Behind a desk lamp's glass shade, one neck tube splits into two side arms. This joint connects them. Datum: the point where neck and arm axes cross.

- Neck: tube of 18 mm outside and 15 mm inside diameter, rising toward the shade at 35 degrees above level. It ends 8 mm short of the datum.
- Arms: tubes of 13 mm outside and 10 mm inside diameter, level, left and right. They end 6.5 mm from the datum.
- All three are fixed for good and must be located by the joint.
- A 5 mm sleeve with mains wires turns from the neck into the right arm. The fitter must be able to reach the corner.
- A rubber buffer, 18 mm across with a stem for a 10 mm hole, faces level toward the shade. Its seat is 9 mm from the datum.
- Each arm brings 50 N down, acting 115 mm to the side and 70 mm forward.
- Brass look, 3,000 a year.

Three tubes must meet at true angles with room inside for the wires. A block turned from 25 mm C360 brass does this and takes silver braze.

The neck enters a socket 18.1 mm across and 10 mm deep, with about 3.5 mm of wall round it. The arm sockets are 13.1 mm and stop 6.5 mm from the centre. The 9.5 mm cross bore leaves a shoulder there, so each arm seats at a fixed depth.

The wires have to turn a tight corner, so a 10 mm window opens the joint toward the shade. It lies 35 degrees off the neck's axis and is cut with the block tilted. The fitter draws the wires out there and feeds them on. A flat 9 mm from the centre seats the buffer, which then closes the window.

The end beyond the arms is rounded. The neck's bore and the window are chamfered where the wires pass, and all edges are deburred before brazing, while they can still be reached.

CAD program (CadQuery, mm):

```python
"""Tee. The origin is the datum. Z follows the neck's axis upward, so level toward the shade is 35 degrees from +Z toward -Y; the arms lie along X."""

from math import radians, tan
import cadquery as cq

BRAZE_GAP = 0.1  # on the diameter
CHAMFER = 0.5  # on the neck's socket and the mouths of the wire way
DRILL_POINT = 118
NECK_D = 18
NECK_SWEEP = 55
TEE_D, TEE_L, TEE_FLOOR, TEE_BORE, TEE_CROSS = 25, 18, 8, 9, 9.5
TEE_FLAT, TEE_WINDOW = 9, 10  # the wires are led round the tee's corner through a window toward the shade
ARM_D = 13
ARM_START = 6.5
SIDES = (-1, 1)
ORIGIN, X, Y = (0, 0, 0), (1, 0, 0), (0, 1, 0)


def turned(points):
    """A half section in XZ, revolved about Z."""
    return cq.Workplane("XZ").polyline(points).close().revolve(360, (0, 0, 0), (0, 1, 0))


def point_height(d):
    return d / 2 / tan(radians(DRILL_POINT / 2))


def drilled(d, depth):
    """What a twist drill takes away, from z = 0 down."""
    return turned([(0, 0), (0, -depth - point_height(d)), (d / 2, -depth), (d / 2, 0)])


def socket(d, depth):
    """A bored seat with a chamfered mouth, from z = 0 down."""
    return turned([(0, 0), (0, -depth), (d / 2, -depth), (d / 2, -CHAMFER), (d / 2 + CHAMFER, 0)])


def from_below(tool, z):
    """A tool turned over to cut upward from height z."""
    return tool.rotate(ORIGIN, X, 180).translate((0, 0, z))


def at_window(tool):
    """A tool set on the flat of the window in the tee."""
    return tool.translate((0, 0, TEE_FLAT)).rotate(ORIGIN, X, 90 - NECK_SWEEP)


r = TEE_D / 2
tee = (
    cq.Workplane("XZ")
    .moveTo(0, -TEE_L)
    .lineTo(r, -TEE_L)
    .lineTo(r, 0)
    .tangentArcPoint((0, r), relative=False)
    .close()
    .revolve(360, (0, 0, 0), (0, 1, 0))
)
tee = (
    tee.cut(from_below(drilled(TEE_BORE, TEE_L), -TEE_L))
    .cut(from_below(socket(NECK_D + BRAZE_GAP, TEE_L - TEE_FLOOR), -TEE_L))
    .cut(from_below(socket(TEE_BORE, 2 * CHAMFER), -TEE_FLOOR))
    .cut(cq.Workplane("YZ").circle(TEE_CROSS / 2).extrude(TEE_D, both=True))
)
for side in SIDES:  # sockets for the arms
    arm = drilled(ARM_D + BRAZE_GAP, TEE_D - ARM_START)
    tee = tee.cut(arm.translate((0, 0, TEE_D)).rotate(ORIGIN, Y, 90 * side))
tee = (
    tee.cut(at_window(cq.Workplane("XY").circle(TEE_D / 2).extrude(TEE_D)))
    .cut(at_window(drilled(TEE_WINDOW, TEE_FLAT)))
    .cut(at_window(socket(TEE_WINDOW, 2 * CHAMFER)))
)

result = tee
```
